A 50 mm wide S8M belt must not wander off the motor end of its steel pulley, where it may push sideways with up to 490 N. The pulley measures 69.9 mm over its teeth, the belt's back runs at about 74.5 mm diameter, and behind the teeth's end face is a concentric seat, 58.07 mm in diameter and 4.5 mm long, whose rear rim will be staked over this part and needs a third of that length. The drive works in dust and spray at up to 3,000 rpm, and 3,000 pieces are made a year.

Made separately, this ring leaves the pulley's teeth open at the end, so the hob can run out freely. It is laser-cut from 3 mm S235 and then bored and bevelled on a lathe. The thickness leaves 1.5 mm of the seat for staking.

The bore is 58 mm, a press fit of 0.07 mm, with a 0.5 mm chamfer on the leading edge. The belt pushes the ring away from the teeth, so the press fit alone is not relied on and the stakes back it up.

At 82 mm diameter it stands nearly 4 mm above the belt's back. Its belt side falls away by 1.2 mm from just outside the teeth to the rim, about 12°, so a wandering belt edge slides back instead of climbing. The ring is zinc plated, with the fit masked.

CAD program (CadQuery, mm):

```python
"""Guide flange. Its staked rear face lies on z = 0; its belt side, at z = 3, meets the teeth's end face."""

import cadquery as cq

EDGE = 0.5  # lead-in chamfers
PULLEY_D = 69.9
GUIDE_SEAT_D = 58
GUIDE_D, GUIDE_T, GUIDE_BEVEL = 82, 3, 1.2

GUIDE_BORE = [(GUIDE_SEAT_D / 2 + EDGE, GUIDE_T), (GUIDE_SEAT_D / 2, GUIDE_T - EDGE), (GUIDE_SEAT_D / 2, 0)]
GUIDE_RIM = [(GUIDE_D / 2, GUIDE_T - GUIDE_BEVEL), (PULLEY_D / 2 + 0.5, GUIDE_T)]

flange = (
    cq.Workplane("XZ")
    .polyline([*GUIDE_BORE, (GUIDE_D / 2, 0), *GUIDE_RIM])
    .close()
    .revolve(360, (0, 0), (0, 1))
)

result = flange
```
